A back-up battery stands on the steel floor of a freezer's machine base. The freezer is rolled about for cleaning and jolts over door sills, and the battery must neither tip nor slide. Please design what holds it down.

Datum: the middle of the battery's underside. The battery is 65 wide (x), 151 long (y) and 94 high, and weighs 2.2 kg. Its upper edges are rounded by 2 mm. Two live tabs, 4.8 wide, stick out 7 mm from one end, at x ±20 and 12 mm below the top; plugs go on them from that end. The floor has M4 threads at x 0, y ±91.5, reached from above.

The bay is dry, at room temperature or a little warmer. We fit one to each freezer, 1,500 a year.

The two threads lie beyond the battery's ends, so a strap runs lengthwise over the top and down to a foot at each end. It is 1.5 mm galvanised sheet, laser-cut and folded, and needs no paint in a dry bay.

The strap is 20 mm wide. Its edges at x ±10 stay 7.6 mm from the live tabs, so it passes between them. The feet have 4.5 mm holes and reach 10 mm beyond the screws.

A strap alone would let the battery slide out sideways. Two ears, 40 mm wide, therefore fold down 20 mm over the long sides, from the same cross-shaped blank.

The inside is 94 mm high, so the strap lies on the battery's top, and it leaves 0.2 mm at each end and side. The bends have a 1.5 mm inside radius and clear the battery's 2 mm rounded edges. The battery weighs only 2.2 × 9.81 = 22 N.

The part in FreeCAD (millimetres):

```python
"""Battery strap."""

import FreeCAD as App
import Part
from FreeCAD import Vector

UP = Vector(0, 0, 1)
BOTH = (-1, 1)
PANEL = 1.5
BATTERY = (65, 151, 94)
STRAP_PITCH = 183


def holes(shape, d, points, way, depth=6):
    return shape.cut([Part.makeCylinder(d / 2, depth, p, way) for p in points])


def folded(normal, points, t, width):
    """Sheet that lies left of a line of corners, bent at a radius of one thickness."""
    left = [normal.cross(b - a).normalize() for a, b in zip(points, points[1:])]
    sides = []
    for depth in (0, t):
        side = []
        start = points[0] + left[0] * depth
        for p, a, b in zip(points[1:], left, left[1:]):
            bend = 2 * t if a.cross(b).dot(normal) > 0 else -t
            centre = p + (a + b) * (bend / (1 + a.dot(b)))
            arc = [centre - n * (bend - depth) for n in (a, (a + b).normalize(), b)]
            side.append(Part.LineSegment(start, arc[0]).toShape())
            side.append(Part.Arc(*arc).toShape())
            start = arc[-1]
        side.append(Part.LineSegment(start, points[-1] + left[-1] * depth).toShape())
        sides.append(side)
    first, last = [Part.LineSegment(points[k], points[k] + left[k] * t).toShape() for k in (0, -1)]
    section = Part.Face(Part.Wire(sides[0] + [last] + sides[1][::-1] + [first]))
    section.translate(normal * (-width / 2))
    return section.extrude(normal * width)


x, y, z, toe = BATTERY[0] / 2 + 0.2, BATTERY[1] / 2 + 0.2, BATTERY[2], STRAP_PITCH / 2 + 10
lengthwise = [(-toe, 0), (-y, 0), (-y, z), (y, z), (y, 0), (toe, 0)]
crosswise = [(-x, z - 20), (-x, z), (x, z), (x, z - 20)]

strap = folded(Vector(1, 0, 0), [Vector(0, p, q) for p, q in lengthwise], PANEL, 20)
strap = strap.fuse(folded(Vector(0, -1, 0), [Vector(p, 0, q) for p, q in crosswise], PANEL, 40))
strap = strap.removeSplitter()
strap = holes(strap, 4.5, [Vector(0, s * STRAP_PITCH / 2, 0) for s in BOTH], UP)

result = strap
Part.show(result)
```
